Beside a robot's cantilevered frame, an energy chain rolls out and back with the slide. It needs a surface to lie on, and so do the cables that lead to it. In mm: x outward from the frame member's centreline, s along it from its first tapped hole toward the tip.

- The member's underside is 60 wide, with six M5 threads at x 0, s 0 to 1280, every 256.
- The chain is 130 wide, from x 41 to 171. Its end bracket has two M5 bolts at s 671.5, x 63 and 149.
- The chain's bend rolls as far as s 1292. Cables come down onto the surface from about s 20.
- The carriage plate ends at s −82; a cover begins at s 1383.
- Chain and cables weigh about 4 kg.
- It travels with the frame, so weight counts. 300 a year.

The frame carries this shelf out over the mould and accelerates it at every cycle. In aluminium it weighs 2.2 kg; in steel it would be 6.6 kg. So it is a flat 3 mm sheet of 5052, laser-cut, with no bends.

It measures 207 × 1345 mm. That covers the chain with 14 mm to spare outside, and reaches 20 mm past the farthest point of the bend and 32 mm behind the first screw, where the cables arrive. The corners are rounded 10 mm.

The sheet overhangs the member by 155 mm. It lies under the member, so the screws hold it up, not the member's edge. Suppose the whole 39 N of chain bears on a strip only 130 mm long, 106 mm out from the screws; 22 mm behind them the strip's inner edge presses up against the member. It sags 39 × 106² × (106 + 22) / (3 × 70,000 × 292) = 0.9 mm at 21 MPa, so no stiffening lip is needed. Two more holes take the chain's bracket.

CAD program (CadQuery, mm):

```python
"""Chain shelf. Its origin is the underside's corner at the tip, on the member's side: x is the brief's x + 22, y is 1312.5 - s, and z points up."""

import cadquery as cq

CLEAR = {3: 3.4, 4: 4.5, 5: 5.5, 6: 6.6, 8: 9, 10: 11, 16: 17.5, 20: 22}


def both(middle, offset):
    return (middle - offset, middle + offset)


def row(middle, pitch, count):
    return [middle + pitch * (k - (count - 1) / 2) for k in range(count)]


WIDE_LINK_W = 130
CHAIN_HOLE = 42
FRAME_X = 30  # x from the frame's middle plane
FRAME_W = 480
MEMBER_W = 60
MEMBER_X = both(0, (FRAME_W - MEMBER_W) / 2)
SHELF_TRAY_Y, SHELF_TRAY_X, SHELF_TRAY_T = (-1405, -60), (218, 425), 3
SHELF_TRAY_SCREWS = [(FRAME_X + MEMBER_X[1], y) for y in row(sum(SHELF_TRAY_Y) / 2, 256, 6)]
CROSSWISE_CHAIN_X = 346
CROSSWISE_CHAIN_Y = -806
CROSSWISE_CHAIN_BOLTS = [(x, CROSSWISE_CHAIN_Y + CHAIN_HOLE) for x in both(CROSSWISE_CHAIN_X, WIDE_LINK_W / 2 - 22)]

shelf = (
    cq.Workplane("XY")
    .box(SHELF_TRAY_X[1] - SHELF_TRAY_X[0], SHELF_TRAY_Y[1] - SHELF_TRAY_Y[0], SHELF_TRAY_T, centered=False)
    .edges("|Z")
    .fillet(10)
    .faces(">Z")
    .workplane(origin=(-SHELF_TRAY_X[0], -SHELF_TRAY_Y[0], 0))
    .pushPoints(SHELF_TRAY_SCREWS + CROSSWISE_CHAIN_BOLTS)
    .hole(CLEAR[5])
)

result = shelf
```
